This is the first gear of a small servo, on the shaft of its brushed motor. The shaft is 2 mm in diameter with a flat that leaves 1.5 mm. Measured from the motor's mounting face, the flat runs from 3.9 to 6.4 mm, where the shaft ends.

Two gears mesh with it, both module 0.5 with a 20 degree pressure angle. A 30-tooth idler stands 10 mm away and fills the height from 3.9 to 6.4 mm. A 32-tooth encoder wheel stands 10.5 mm away, from 3.9 to 5.1 mm.

The motor runs at about 8,200 rpm unloaded, and the pinion carries about 10 mN m when the output is blocked. It runs lightly greased, indoors, and should be quiet. Nothing else may be needed to hold it on the shaft. We need 450,000 a year.

The centre distances fix ten teeth: 0.5 x (10 + 30) / 2 = 10 mm. At 10 mN m the tooth load is 0.010 / 0.0025 = 4 N. Taken at the tip of one tooth, it bends the root to about 26 MPa, and acetal yields above 60, so strength is no issue and I can choose for quiet running and low friction. That is acetal, injection moulded.

The bore is 1.96 mm, a 0.04 mm press on the shaft, and has a flat of its own, so the torque does not hang on friction alone. About 0.9 mm of wall is left between bore and tooth roots. The gear is 2.5 mm wide, the length of the shaft's flat and the full face of the idler.

The teeth are stubbed to 0.85 module, which makes the pinion 5.85 mm across. They are thinned by 0.05 mm, to leave room for moulding spread at fixed centres. The flanks run straight through, so the gear leaves its mould without slides.

The part in build123d (millimetres):

```python
"""Motor pinion. Pressed onto the motor's shaft as far as its flat goes. The motor's mounting face lies at z = 7."""

import math
from build123d import *

DRAFT = 1
ADDENDUM, DEDENDUM, BACKLASH, PRESSURE_ANGLE = 0.85, 1.2, 0.2, 20  # stub teeth, in modules
DRUM_Z = 19.8
SHAFT_D = 2
SHAFT_FLAT = 1.5
GEAR_BORE = 2.2
MESHES = [(0.9, 20, 13), (0.9, 13, 10), (0.75, 20, 10), (0.6, 27, 9), (0.5, 40, 30), (0.5, 30, 10)]
LAYER_A = (10.9, 13.4)
GATE_R, GATE_WAY, WELL_D, WELL_DEPTH = 3, 45, 2.6, 0.6  # where a gear runs close under its neighbour, its gate's vestige lies in a well
CUT = Mode.SUBTRACT
ASIDE = Mode.PRIVATE


def polar(start, length, angle):
    return start[0] + length * math.cos(math.radians(angle)), start[1] + length * math.sin(math.radians(angle))


def drafted(profile, z0, z1, angle=DRAFT):
    """The profile, true to size at z0, drawn to z1 with draft."""
    solids = []
    for face in profile.faces():
        prism = Solid.extrude(Pos(0, 0, z0 - face.center().Z) * face, (0, 0, z1 - z0))
        walls = [f for f in prism.faces() if abs(f.normal_at().Z) < 0.5]
        solids.append(prism.draft(walls, Plane((0, 0, z0), z_dir=(0, 0, z1 - z0)), angle))
    return Part(solids)


def discs(d, *centres):
    with BuildSketch() as outline:
        with Locations(*centres):
            Circle(d / 2)
    return outline.sketch


def block(x0, x1, y0, y1, z0, z1):
    return Solid.make_box(x1 - x0, y1 - y0, z1 - z0, Plane((x0, y0, z0)))


def flank(module, teeth, radius):
    """Half the angle that an involute tooth takes at that radius."""
    base = module * teeth / 2 * math.cos(math.radians(PRESSURE_ANGLE))
    involute = lambda angle: math.tan(angle) - angle
    return math.degrees((math.pi - BACKLASH) / (2 * teeth) + involute(math.radians(PRESSURE_ANGLE)) - involute(math.acos(min(base / radius, 1))))


def toothed(teeth, side):
    """A gear's outline with a tooth on +x. side: (radius, half angle) from root to tip; the last three lie on the flank's arc."""
    rise, fall = ([polar((0, 0), r, way * angle) for r, angle in side] for way in (-1, 1))
    with BuildLine(mode=ASIDE) as tooth:
        for points in (rise, fall):
            ThreePointArc(*points[-3:])
            if len(points) > 3:
                Line(*points[:2])
        Line(rise[-1], fall[-1])
        Line(fall[0], polar((0, 0), side[0][0], 360 / teeth - side[0][1]))
    return Face(Wire([edge.rotate(Axis.Z, 360 * n / teeth) for n in range(teeth) for edge in tooth.edges()]))


def flank_radii(module, teeth):
    pitch = module * teeth / 2
    root, tip, base = pitch - DEDENDUM * module, pitch + ADDENDUM * module, pitch * math.cos(math.radians(PRESSURE_ANGLE))
    start = base if base > root + 0.1 * module else root
    return [root] * (start > root) + [start, (start + tip) / 2, tip]


def spur(module, teeth, z0, z1):
    side = [(r, flank(module, teeth, r)) for r in flank_radii(module, teeth)]
    return Solid.extrude(Pos(0, 0, z0) * toothed(teeth, side), (0, 0, z1 - z0))


def train_gear(*rims, bore=GEAR_BORE, shank=None, well=False):
    """A gear or cluster with a round bore, from rims of (module, teeth, z0, z1)."""
    with BuildPart() as gear:
        for rim in rims:
            add(spur(*rim))
        if shank:
            add(shank)
        if well:
            top = rims[-1][-1]
            add(drafted(discs(WELL_D, polar((0, 0), GATE_R, GATE_WAY)), top, top - WELL_DEPTH), mode=CUT)
        Cylinder(bore / 2, 2 * DRUM_Z, mode=CUT)
    return gear.part


def shaft_flat(z0, z1):
    return block(SHAFT_FLAT - SHAFT_D / 2, SHAFT_D / 2, -SHAFT_D / 2, SHAFT_D / 2, z0, z1)


with BuildPart() as pinion:
    add(train_gear((MESHES[5][0], MESHES[5][2], *LAYER_A), bore=SHAFT_D - 0.04))
    add(shaft_flat(*LAYER_A))

result = pinion.part
```
